- Anchors one end of a low steel hoop to a concrete floor. The hoop guides roll cages of up to 650 kg into their bay.
- The hoop is round tube of 50.8 mm, bent in one upright plane and welded to the middle of this part's top. The other end gets the same treatment.
- Floor: two M16 wedge anchors per foot, with 30 mm washers and nuts 24 mm across flats.
- Cages strike square to the hoop's plane. Take 2 kN at 234 mm above the floor, shared by both ends.
- People walk past, so no sharp corners.
- Volume: 80 a year.

Each foot takes 1 kN at 234 mm, which is 234 N m, and tips about its long edge.

The plate is 90 x 170 mm, with its length along the hoop. That keeps it narrow where the cages run. The anchors stand on the middle line, 45 mm from the tipping edge, and share 234 / 0.045 = 5.2 kN, or 2.6 kN each.

The same 5.2 kN bends the plate between its edge and the tube's wall, 20 mm in. In 19 mm S235 that gives about 10 MPa if the plate's whole length works, and 33 MPa if only the tube's width does, which leaves plenty for a harder knock.

The two 18 mm anchor holes lie 55 mm either side of the middle. A washer then ends about 15 mm from the tube, which leaves room for the weld and a socket.

A 12 mm hole in the centre vents the tube while its second end is welded shut. The corners have a 10 mm radius. Everything is cut by laser.

CAD program (CadQuery, mm):

```python
"""Guide foot."""

import cadquery as cq

PLATE = 19.05
GUIDE_FOOT = (90, 170, PLATE)
CLEARANCE = {3: 3.4, 4: 4.5, 5: 5.5, 6: 6.6, 8: 9, 10: 11, 12: 13.5, 16: 18}

GUIDE_ANCHORS = [(0, y) for y in (-55, 55)]

result = (
    cq.Workplane("XY")
    .box(*GUIDE_FOOT, centered=(True, True, False))
    .edges("|Z")
    .fillet(10)
    .faces(">Z")
    .workplane(origin=(0, 0, PLATE))
    .pushPoints(GUIDE_ANCHORS)
    .hole(CLEARANCE[16])
    .faces(">Z")
    .workplane(origin=(0, 0, PLATE))
    .hole(12)
)
```
